Each finger of a miniature robot gripper swings on one pin. Positions are measured forward from the back of the gripper's plate.

- Plate: printed plastic, from 0 to 6 mm, with a 4 mm hole.
- Finger: printed plastic, from 6.2 to 22 mm, with a 4.1 mm hole. Its front has a 90 degree countersink, 7.3 mm across.
- The finger must turn freely but not come off.
- No more than 0.5 mm may stand out in front of the finger, and no more than 3 mm behind the plate.
- A jammed servo can load the pin sideways with 40 N, centred at 20 mm.
- Fingers are replaced when worn, so the pin must come out without damage.

The need is 20 a year.

The load acts 14 mm in front of the plate, so the pin works as a small cantilever: 40 × 14 / 6.3 mm³ = 89 MPa at 4 mm diameter. Stainless 303 carries that and gives the printed fingers a smooth surface to turn on.

A countersunk head, 7 mm across, sits in the finger and stands only 0.2 mm proud. It holds the finger on and leaves it a little end play.

At the back, a groove 3.2 mm across and 0.7 mm wide starts at the plate's rear face. It takes a standard E-clip, which pulls off when a finger is changed. The pin runs 2 mm past the plate, with a chamfered end for fitting.

A pin this slender bends away from the tool, so it is turned in two lengths, with the thick bar still carrying the cut. The head is faced in a second chucking.

CAD program (FreeCAD, mm):

```python
"""Jaw pin."""

import FreeCAD as App
import Part
from FreeCAD import Vector

JAW_Z = 6.2
JAW_T = 15.8
PIN_D, PIN_HEAD, PIN_OVER, PIN_GROOVE = 4, 7, 2, (3.2, 0.7)  # DIN 6799 3.2


def half_section(points):
    """Half section of a round piece, from (diameter, z) pairs."""
    corners = [Vector(d / 2, 0, z) for d, z in points]
    return Part.Face(Part.makePolygon(corners + corners[:1]))


PIN_TOP, PIN_LAND = JAW_Z + JAW_T + 0.2, 0.2
PIN_OUTSIDE = [(PIN_D - 0.6, -PIN_OVER), (PIN_D, 0.3 - PIN_OVER), (PIN_D, -PIN_GROOVE[1]), (PIN_GROOVE[0], -PIN_GROOVE[1]), (PIN_GROOVE[0], 0), (PIN_D, 0),
               (PIN_D, PIN_TOP - PIN_LAND - (PIN_HEAD - PIN_D) / 2), (PIN_HEAD, PIN_TOP - PIN_LAND), (PIN_HEAD, PIN_TOP)]

pin = half_section([(0, -PIN_OVER), *PIN_OUTSIDE, (0, PIN_TOP)]).revolve(Vector(0, 0, 0), Vector(0, 0, 1), 360)

result = pin
Part.show(result)
```
